- Where a servo's lead leaves its case, the lead must be gripped, so that a tug doesn't reach the soldered joints inside.
- Lead: flat, three round cores 1.2 mm across at 1.2 mm pitch.
- Opening: 5.3 mm wide and 2.6 mm high, in a wall 1.1 mm thick. It is split between two case halves, which close on the part from above and below. The lead passes through its centre.
- Inside, a circuit board lies 1.6 mm above that centre.
- Outside, the part may stand out 3 mm from the wall.
- Dry outdoor use with dust, 0 to 40 °C, and some grease nearby.
- 50,000 a year.

The case halves supply the clamping force, so the part only has to be soft and slightly too big. NBR does that and stands grease. It is moulded, with a core for the slot.

The slot follows the lead, 3.6 x 1.2 mm. Round it the neck is 5.6 x 3.0 mm for an opening of 5.3 x 2.6. Closing the case squeezes the rubber beside the lead by 0.3 / 2.0 = 15 per cent, and that above and below it by 0.4 / 1.8 = 22 per cent. This grips the lead and fills the opening.

Flanges 7.2 mm wide and 0.9 mm thick stand on both sides of the wall, so a pull either way meets a shoulder. They are no taller than the neck: at 1.5 mm above centre they just pass under the board. Outside, a nose narrows over 1.6 mm and supports the lead where it bends. The whole stands out 2.5 mm.

The model, in OpenSCAD:

```openscad
// Grommet.
// Its neck lies in the notch of the end wall, and its slot grips the flat lead.

$fn = 96;
eps = 0.01;

WIDTH = 15;
BLEND = 0.2;
WALL = 1.1;
ROOM_R = 0.5;
GROMMET_H = 3;
GROMMET_NECK_W = 5.6;
GROMMET_FLANGE_W = 7.2;
GROMMET_FLANGE_T = 0.9;
GROMMET_NOSE = 1.6;
CORE_D = 1.2;
CORE_PITCH = 1.2;

neck = GROMMET_NECK_W / 2;
flange = GROMMET_FLANGE_W / 2;
inner = WALL + GROMMET_FLANGE_T + BLEND;
outer = -GROMMET_FLANGE_T;

// Bar along x with its long edges rounded
module bar(w, x0, x1) {
    translate([x0, 0, 0])
        rotate([90, 0, 90])
            linear_extrude(x1 - x0)
                offset(r = ROOM_R) offset(delta = -ROOM_R)
                    square([w, GROMMET_H], center = true);
}

// Bar whose +y side is the slope of the nose
module slope() {
    w = 2 * GROMMET_FLANGE_W;
    translate([outer, flange, 0])
        rotate(atan2(flange - neck, GROMMET_NOSE))
            translate([0, -w / 2, 0])
                bar(w, -WIDTH, WIDTH);
}

// Outer flange, tapering to the nose
module nose() {
    intersection() {
        bar(GROMMET_FLANGE_W, outer - GROMMET_NOSE, 0);
        slope();
        mirror([0, 1, 0]) slope();
    }
}

module slot() {
    rotate([90, 0, 90])
        linear_extrude(2 * WIDTH, center = true)
            hull()
                for (y = [-CORE_PITCH, CORE_PITCH])
                    translate([y, 0]) circle(d = CORE_D);
}

module grommet() {
    difference() {
        union() {
            bar(GROMMET_FLANGE_W, WALL + BLEND, inner);
            bar(GROMMET_NECK_W, -eps, WALL + BLEND + eps);
            nose();
        }
        slot();
    }
}

grommet();
```
